- Handrail along one side of a harvesting robot's rider platform.
- Datum: platform floor, and the rear face of the side post at the platform's front.
- It joins that post 940 mm above the floor, on the middle of a face 40 mm wide. The post's corners are rounded to 8 mm, so 24 mm of that face is flat.
- It ends on a 6 mm thick foot plate on the floor, 690 mm behind the post face and in the same upright plane. The floor there is 3 mm steel sheet.
- A small plate for a stop button is joined to its outside near the rear upright, 810 mm above the floor.
- Load: a person falling against it, 500 N sideways at the rear top corner.
- Gripped with wet gloves; outdoors, mud and rain.
- 20 a year.

One tube can be handrail and rear post together, so I bend it once and save a welded corner where hands slide. I choose 40 x 2 mm mild steel tube: a full hand can close round it, and its section modulus is 2,160 mm³. The upright can't take the 500 N alone as a cantilever 934 mm long: that puts 467 N m into the floor, and a strip of 3 mm sheet 300 mm wide yields at 106 N m. So I count on the horizontal leg for the whole load. On its 690 mm it sees 160 MPa at the post, under the 235 MPa yield.

The bend has a 90 mm radius on the centre line, a little over twice the diameter, which a mandrel bender makes without flattening the tube. The lower end is cut square for the foot plate. A square front end misses the post's rounded corners: at the tube's two flanks the gap grows to 8 mm, just where a sideways load strains the weld most. So I profile that end to the corners, with its flanks 6 mm longer than its top and bottom, and have it welded all round. Another 2 mm would only be a knife edge; without it the gap stays under 0.3 mm. As the flanks reach round the post, the rail is set on from behind, not from the side. The same piece fits left and right. It is painted after welding.

The rail alone doesn't keep a rider on the platform, which stands 850 mm above the ground: the 920 mm under the tube is open, and a person who slips can go through. So I weld in a knee bar of 30 x 2 mm tube between the post and the upright, 440 mm above the floor. It leaves 425 mm open below it and 465 mm above. At 940 mm the handrail is also too low to stop a tall rider tipping over it: guards on machine platforms are 1,100 mm high. So a top bar of the same 30 mm tube runs rearward from the post 1,100 mm above the floor, and is bent down onto the handrail 575 mm behind the post, just ahead of the handrail's bend. The last 120 mm of the rail stay lower, which is narrower than a body.

A fall of 500 N against the top bar's rear end puts 69 MPa into its bent-down leg, 160 mm long. The handrail can take that load alone, with 137 MPa at the post, twist included. Both bars are cut square at the post, where 30 mm tube misses the rounded corners by only 0.6 mm, and the weld fills that. Their other ends are cut to fit round the handrail's tube.

The stop button's cable, 6 mm thick, climbs 20 mm ahead of the upright and 10 mm inboard of the tube's middle, so it would run through the knee bar. I ask the cable's designer to move it 10 mm further inboard, where it passes the bar with 2 mm to spare.

CAD program (OpenSCAD, mm):

```openscad
// Side rail, with its knee bar and top bar. The origin is the handrail's middle at the post's rear face, 940 above the floor; x runs rearward and y up.

$fn = 144;
eps = 0.01;

STRIP = 50;
BAY = 900;
BAYS = 4;
Y_REAR = STRIP + BAYS * BAY;
Y_WALL = Y_REAR + 100;  // the side post's rear face
Z_DECK = 850;
RAIL_D = 40;
RAIL_WALL = 2;
RAIL_BEND = 90;
RAIL_FOOT_T = 6;
Z_RAIL = 1790;
Y_RAIL_POST = 4440;
// the side post's rear face and its corners; how far the tube's flanks reach round them
POST_WIDTH = 40;
POST_CORNER = 8;
FLANK = 6;
BAR_D = 30;
BAR_BEND = 60;
Z_KNEE_BAR = Z_DECK + 440;
Z_TOP_BAR = Z_DECK + 1100;
TOP_BAR_REACH = 575;
TOP_BAR_PATH = [[0, Z_TOP_BAR - Z_RAIL], [TOP_BAR_REACH, Z_TOP_BAR - Z_RAIL], [TOP_BAR_REACH, 0]];
SIDE_RAIL_PATH = [[-FLANK, 0], [Y_RAIL_POST - Y_WALL, 0], [Y_RAIL_POST - Y_WALL, Z_DECK + RAIL_FOOT_T - Z_RAIL]];

// The post behind the handrail's front end, with 0.1 of play at each side
module post() {
    rotate([90, 0, 0])
        linear_extrude(2 * RAIL_D, center = true)
            translate([-POST_WIDTH / 2, 0])
                offset(r = POST_CORNER)
                    square([POST_WIDTH - 2 * POST_CORNER, POST_WIDTH + 0.2 - 2 * POST_CORNER], center = true);
}

// Round rod that runs rearward, bends and runs down; over lengthens both ends
module bent_rod(points, radius, r, over = 0) {
    front = points[0];
    corner = points[1];
    foot = points[2];

    translate([front.x - over, front.y, 0])
        rotate([0, 90, 0])
            cylinder(r = r, h = corner.x - radius - front.x + over + eps);
    translate([corner.x - radius, corner.y - radius, 0])
        rotate_extrude(angle = 90)
            translate([radius, 0])
                circle(r);
    translate([foot.x, foot.y - over, 0])
        rotate([-90, 0, 0])
            cylinder(r = r, h = corner.y - radius - foot.y + over + eps);
}

module knee_bar() {
    translate([0, Z_KNEE_BAR - Z_RAIL, 0])
        rotate([0, 90, 0])
            linear_extrude(Y_RAIL_POST - Y_WALL)
                difference() {
                    circle(BAR_D / 2);
                    circle(BAR_D / 2 - RAIL_WALL);
                }
}

module top_bar() {
    difference() {
        bent_rod(TOP_BAR_PATH, BAR_BEND, BAR_D / 2);
        bent_rod(TOP_BAR_PATH, BAR_BEND, BAR_D / 2 - RAIL_WALL, over = 1);
    }
}

difference() {
    // Knee bar and top bar run into the handrail; its bore, cut after them, ends them at its outside
    union() {
        knee_bar();
        top_bar();
        bent_rod(SIDE_RAIL_PATH, RAIL_BEND, RAIL_D / 2);
    }
    bent_rod(SIDE_RAIL_PATH, RAIL_BEND, RAIL_D / 2 - RAIL_WALL, over = 1);
    post();  // profiles the front end to the post's corners
}
```
